- Closes the underside of a sofa's bedding box and carries up to 15 kg of duvets and pillows, spread out, in a heated room.
- Datum: the box's rear outer face and the middle of its length.
- Four walls, 18 mm thick, stand on it. Outside they measure 674 mm front to back and 2,016 mm long.
- Five bearers, 45 mm wide, cross beneath it from front to back at 0, ±330 and ±660 mm. Their 4 mm screws pass up through it into the walls, 9 and 665 mm from the rear face.
- Four feet stand under the corners. Their 4 mm screws pass through it 32 and 642 mm from the rear face, at ±977.5 mm.
- The inside is in view whenever the box is open, and clean bedding lies on it.
- 1,500 a year.

The bearers do the spanning, so this can be a thin sheet: 3 mm MDF, drilled and cut out on the router and painted white for the bedding's sake.

The bedding presses with 150 N over 638 x 1,980 mm, about 0.00012 N/mm². A bay of 330 mm between bearers then sees roughly 1 MPa in bending. With the sheet's own weight, 0.00002 N/mm² more, and a stiffness of 2,700 N/mm², a bay that spanned alone would sag about 3.6 mm at first. Bedding lies there for years, and in a heated room MDF creeps to a little over three times its first sag: about 12 mm. One sheet running over all the bearers sags about half as much, some 6 mm. The feet hold it 25 mm off the room's floor, so it hangs clear either way.

The sheet is 674 x 2,016 mm, the walls' outside size, so all four walls stand fully on it and staples can go up into them anywhere without drilled holes. The only holes are fourteen of 4.5 mm: ten for the bearers' screws and four for the feet. They are plain clearance holes, because the screw heads sit in the bearers and feet below.

The part in FreeCAD (millimetres):

```python
"""Floor."""

import FreeCAD as App
import Part
from FreeCAD import Vector

CLOTH = 1  # velvet and black lining; the wadding is counted in the foam
FELT = 3
CLEAR = 4.5
BACK_SPRINGS = 75
BACK_FOAM = 25
FRAME_T = 30
DECK_T = 6
BOARD_T = 9
SKIN_T = 3
BACK_FRAME_Z = CLOTH + BOARD_T + SKIN_T
BACK_DECK_Z = BACK_FRAME_Z + FRAME_T
BACK_FOAM_Z = BACK_DECK_Z + DECK_T + 2 * FELT + BACK_SPRINGS
BACK_T = BACK_FOAM_Z + BACK_FOAM + CLOTH
KNUCKLE = 16
FLOOR_T, WALL_T = 3, 18
BOX_X, BOX_W, BOX_L = BACK_T + KNUCKLE, 674, 2016
IN_X = BOX_X + WALL_T
IN_W = BOX_W - 2 * WALL_T
IN_Y = BOX_L / 2 - WALL_T
BEARER_YS = range(-660, 661, 330)
BATTEN = 25
FOOT_INSET = 14  # the feet reach under the walls

BOX_FEET = [(x, side * (IN_Y - BATTEN / 2)) for side in (-1, 1) for x in (IN_X + FOOT_INSET, IN_X + IN_W - FOOT_INSET)]
WALL_XS = (BOX_X + WALL_T / 2, BOX_X + BOX_W - WALL_T / 2)  # middle of the long walls
BEARER_SCREWS = [(x, y) for x in WALL_XS for y in BEARER_YS]

floor = Part.makeBox(BOX_W, BOX_L, FLOOR_T, Vector(0, -BOX_L / 2, 0))
holes = [
    Part.makeCylinder(CLEAR / 2, FLOOR_T + 2, Vector(x - BOX_X, y, -1))
    for x, y in BOX_FEET + BEARER_SCREWS
]
floor = floor.cut(holes)

result = floor
Part.show(result)
```
